Rug fringes and loose cables must not be drawn into the two rollers under a floor robot, so something thin has to cross the brush opening at two places, 200,000 pieces a year. It seats in the plastic guard, whose underside is 4 mm above the floor, in two bosses 61.2 mm apart that reach up to 8.5 mm and will be moulded to suit; nothing may hang below the underside. The rollers have gaps in their vanes 4 mm wide there, down to a hub whose lowest point is 6.5 mm above the floor, and a rug can press up with about 1 N in damp and dirt.

A staple of 1 mm stainless wire does this with two bends and doesn't rust on wet floors. It lies flush with the guard's underside, so its top is 5 mm above the floor. That leaves 1.5 mm below the hub and 1.5 mm to the vanes on each side.

Pressed up by 1 N at mid-span, with the ends taken as free to tilt, it bends by 1 × 61.2³ / (48 × 193,000 × 0.049) = 0.5 mm and stays clear of the hub. The stress is 15.3 N mm / 0.098 mm³ = 156 MPa, which 304 bears.

The legs are 4 mm long from the wire's centreline, so they end level with the tops of the bosses. They are glued in. The bends have a 1 mm centreline radius, which keeps the straight crossing nearly as long as the span.

The model, in FreeCAD:

```python
"""Guard wire, legs up. z = 0 is the centreline of the crossing, 4.5 mm above the floor."""

import math

import FreeCAD as App
import Part
from FreeCAD import Vector

WIRE_Y = 29
WIRE_D = 1
BLADE_Y = -30.5
GUARD_WIRE_SPAN, GUARD_WIRE_LEG, GUARD_WIRE_BEND = WIRE_Y - BLADE_Y + 1.7, 4, 1


def make_guard_wire():
    span, leg, bend = GUARD_WIRE_SPAN, GUARD_WIRE_LEG, GUARD_WIRE_BEND
    mid = bend * (1 - math.sqrt(0.5))
    path = Part.Wire([
        Part.LineSegment(Vector(0, 0, leg), Vector(0, 0, bend)).toShape(),
        Part.Arc(Vector(0, 0, bend), Vector(0, mid, mid), Vector(0, bend, 0)).toShape(),
        Part.LineSegment(Vector(0, bend, 0), Vector(0, span - bend, 0)).toShape(),
        Part.Arc(Vector(0, span - bend, 0), Vector(0, span - mid, mid), Vector(0, span, bend)).toShape(),
        Part.LineSegment(Vector(0, span, bend), Vector(0, span, leg)).toShape(),
    ])
    profile = Part.Wire([Part.makeCircle(WIRE_D / 2, Vector(0, 0, leg))])
    return path.makePipeShell([profile], True, False)


result = make_guard_wire()
Part.show(result)
```
